Background: a spring strut beside a prosthetic knee shortens and lengthens by 17 mm as the leg bends. Its lower half is wanted. Heights are measured up the strut from the lower pivot.

- Pivot: a fixed steel sleeve, 6 mm in diameter, with 10.4 mm free between the frame and a screw head. The strut rocks 10° on it. The frame's flat side runs on up beside the spring.
- Spring: 6.6 mm inside, 10.2 mm outside, its lower end at 6.5 mm; up to 193 N. It must be kept from buckling.
- Sliding rod from above: stainless, 3.95 mm. Its end moves between 29.1 and 46.1 mm, and its thicker shoulder comes down to 61.1 mm.
- At least 12 mm of the rod must stay guided.
- Quick strokes in walking, without trapped air.
- No regular oiling; sweat.

Two surfaces slide here, the rod in its bore and the eye on its pivot. Phosphor bronze runs well on stainless steel with little grease, so the whole part is turned from it and needs no bushes.

The foot is 9.4 mm in diameter, which alone would leave 1 mm of side play on the pivot. A 6.1 mm cross hole fits the 6 mm sleeve. The spring stands on the foot's shoulder at 6.5 mm. It reaches 0.4 mm past the foot on each side, so with all that play it would rub on the frame when the foot slides that way. The pivot's designer is therefore asked for a 0.7 mm stainless washer, 6.1 mm inside and 12 mm outside, on the sleeve between frame and foot: it leaves 0.3 mm of side play, and keeps the spring 0.15 mm off the frame even where it sits loosely on its tube.

Above it a 6.3 mm tube runs up inside the spring and steadies it. It ends at 58.5 mm, 2.6 mm short of the rod's shoulder at its lowest. The 4 mm bore is 32 mm deep, so its floor lies at 26.5 mm, 2.6 mm below the rod's deepest point. With the rod drawn out furthest, 12.4 mm are still guided.

A blind bore would pump air at every stroke, so a 1.5 mm vent opens through the wall 1 mm above the floor. The bore's mouth is slightly flared to let the rod in.

The part in OpenSCAD (millimetres):

```openscad
// Assist guide. The strut's lower half, about its pin on the frame.

$fn = 96;
eps = 0.01;

ASSIST_SPACER = [6, 11];  // diameter, length
STRUT_D = 9.4;  // the spring is wider: a 0.7 mm washer between frame and foot keeps it clear
STRUT_CORE = 6.3;
STRUT_SLIDE = 4;
// up from the foot's pin; the bore's depth is from the tube's top
STRUT_EYE = [-5.5, 6.5];
STRUT_TUBE = 58.5;
STRUT_BORE = 32;
SLIDE_PLAY = 0.1;
VENT_D = 1.5;

module assist_guide_blank() {
    r = STRUT_D / 2;
    core = STRUT_CORE / 2;
    bore = STRUT_SLIDE / 2;
    bottom = STRUT_EYE[0];
    shoulder = STRUT_EYE[1];
    floor_z = STRUT_TUBE - STRUT_BORE;

    rotate_extrude()
        polygon([
            [0, bottom], [r - 1, bottom], [r, bottom + 1], [r, shoulder],
            [core, shoulder], [core, STRUT_TUBE - 1.5], [core - 0.4, STRUT_TUBE],
            [bore + 0.2, STRUT_TUBE], [bore, STRUT_TUBE - 0.2], [bore, floor_z], [0, floor_z]
        ]);
}

// Across the eye, for the spacer on the pin
module spacer_bore() {
    rotate([0, 90, 0])
        cylinder(d = ASSIST_SPACER[0] + SLIDE_PLAY, h = STRUT_D + 2, center = true);
}

// Through one wall of the tube, just above the bore's floor
module vent() {
    translate([0, 0, STRUT_TUBE - STRUT_BORE + 1])
        rotate([-90, 0, 0])
            cylinder(d = VENT_D, h = STRUT_CORE / 2 + eps);
}

difference() {
    assist_guide_blank();
    spacer_bore();
    vent();
}
```
